A lifter's steel column rises through the roof of its equipment cabinet. This part closes the roof between and behind the column's two plates. The datum is the upright axis of the swivel from which the column hangs, midway between the plates, with y toward the cabinet's door.

- The column plates have inner faces at x = ±64 and outer faces at x = ±74. They run from y = -81 to 128 and continue above the roof.
- The cabinet's own roof sheets stop at x = ±75.
- The cabinet's front wall has its inner face at y = -82.
- The door's gasket presses on the roof's rear edge at y = 169, which must be continuous apart from narrow gaps.
- Two oil hoses and a cable, each 11 mm thick, pass up at x = -42, 0 and 42, y = 10, in slit grommets for 25 mm holes.
- Rain falls on it, and the column must stay square.
- 40 a year.

The opening is narrow between the column plates and wider behind them, so the part is a flat T. Its stem is 128 mm wide and fits between the plates. Its head is 148 mm wide and reaches back to y = 169, where it carries the door's gasket across the column.

It is 5 mm S355, laser cut and welded to the plates. Steel lets it hold them square as well as shed the rain, which a loose sheet cover would not do.

The head begins at y = 128.5, half a millimetre behind the plates' rear edges, so it needs no fitting there. The stem has no play between the plates: it is set against one, and the other is then closed on it. Beside the roof sheets 1 mm is left on each side, and another 1 mm at the front wall, so the cabinet can slide on and off the column. Left open, these gaps and the half-millimetre slots behind the plates would let rain run into the cabinet. A bead of neutral-cure silicone about 5 mm wide, which doesn't corrode the sheets, closes them all from above once the cabinet is on, and is trimmed flush at y = 169 for the door's gasket. Behind y = 130 it is wiped level with the roof, as the door's rim passes only 1.5 mm above. The bead is cut when the cabinet has to come off.

Three 25 mm holes take the lines' grommets.

The model, in build123d:

```python
"""Column tie."""

from build123d import *

CABINET_BACK = 169
COLUMN_GAP = 128
COLUMN_T = 10
COLUMN_FRONT = -81
COLUMN_BACK = 128
TIE_T = 5
INLET_Y = 10
COLUMN_W = COLUMN_GAP + 2 * COLUMN_T  # leaves 1 mm to each roof sheet, sealed once the cabinet is on
LINE_X = (-42, 0, 42)
ROOF_HOLE = 25


def outline(*corners, plane=Plane.XY):
    """A sketch through corners (x, y); a third number rounds that corner."""
    with BuildSketch(plane) as sketch:
        Polygon(*[corner[:2] for corner in corners], align=None)
        for x, y, *radius in corners:
            if radius:
                fillet(sketch.vertices().sort_by_distance((x, y, 0))[0], radius[0])
    return sketch.sketch


half = [(COLUMN_GAP / 2, COLUMN_FRONT), (COLUMN_GAP / 2, COLUMN_BACK + 0.5), (COLUMN_W / 2, COLUMN_BACK + 0.5), (COLUMN_W / 2, CABINET_BACK)]
with BuildPart() as part:
    extrude(outline(*half, *[(-x, y) for x, y in reversed(half)]), TIE_T)
    with Locations(*[(x, INLET_Y) for x in LINE_X]):
        Hole(ROOF_HOLE / 2)

result = part.part
```
